At the top of a test machine a 4.2 kg monitor, 500 mm wide, stands on its own foot, 184 x 150 mm. This part carries it on two upright profiles, each 40 wide and 80 deep, whose centres are 300 mm apart. Each upright has two M8 threads in its end, 20 mm before and behind its centre. The foot is centred between the uprights. Two 7 mm cords go down 60 mm behind the line of the uprights' centres, 150 mm left of the middle, through a sealing grommet that fits a 30 mm hole. Someone may lean on either end with 100 N. Steam rises nearby. Twenty a year are wanted.

A flat plate is enough here: 600 x 230 x 8 mm, laser-cut from 6061 and anodised against the steam. It is 50 mm wider than the monitor on each side.

The end stands out 150 mm beyond the upright's screws. With 100 N there the stress across the holes is 100 x 150 x 6 / (164 x 8²) = 9 MPa and the end drops less than 1 mm, so strength doesn't set the thickness. The screws do. An M8 countersunk head needs about 4.5 mm of depth, which leaves 3.5 mm of plain hole below it in 8 mm plate. In 5 mm only half a millimetre would be left.

The four heads lie flush, so the monitor can be pushed to the right without catching. To the left its foot meets the grommet's 38 mm rim after 41 mm. They touch at the foot's rear corner, which has a 30 mm radius about a point 62 mm from the middle and 15 mm in front of the grommet's centre: 150 - 62 - √(49² - 15²) = 41. A 30 mm hole takes the cords' grommet. The corners have a 3 mm radius.

CAD program (CadQuery, mm):

```python
"""Monitor shelf.

x runs from the middle, y back from the machine's front face, with the uprights' centres at y = 470, and z up from the shelf's underside.
"""

import cadquery as cq

SIDES = (-1, 1)
CLEAR = {3: 3.4, 4: 4.5, 5: 5.5, 6: 6.6, 8: 9}  # ISO 273 medium
SINK = 2.24  # ISO 10642 head over thread size
UPRIGHT_X = 150
UPRIGHT_Y = 470
UPRIGHT_W = 40
UPRIGHT_PORTS = (-UPRIGHT_W / 2, UPRIGHT_W / 2)
STAND_W, STAND_D, STAND_T, STAND_Y = 600, 230, 8, 485
VIDEO_X = -150
VIDEO_Y = 530
VIDEO_HOLE = 30

UPRIGHT_SCREWS = [(sx * UPRIGHT_X, UPRIGHT_Y + y) for sx in SIDES for y in UPRIGHT_PORTS]

shelf = (
    cq.Workplane("XY", origin=(0, STAND_Y, 0))
    .rect(STAND_W, STAND_D)
    .extrude(STAND_T)
    .edges("|Z")
    .fillet(3)
    .faces(">Z")
    .workplane(origin=(0, 0, STAND_T))
    .pushPoints([(VIDEO_X, VIDEO_Y)])
    .hole(VIDEO_HOLE)
    .faces(">Z")
    .workplane(origin=(0, 0, STAND_T))
    .pushPoints(UPRIGHT_SCREWS)
    .cskHole(CLEAR[8], SINK * 8, 90)
)

result = shelf
```
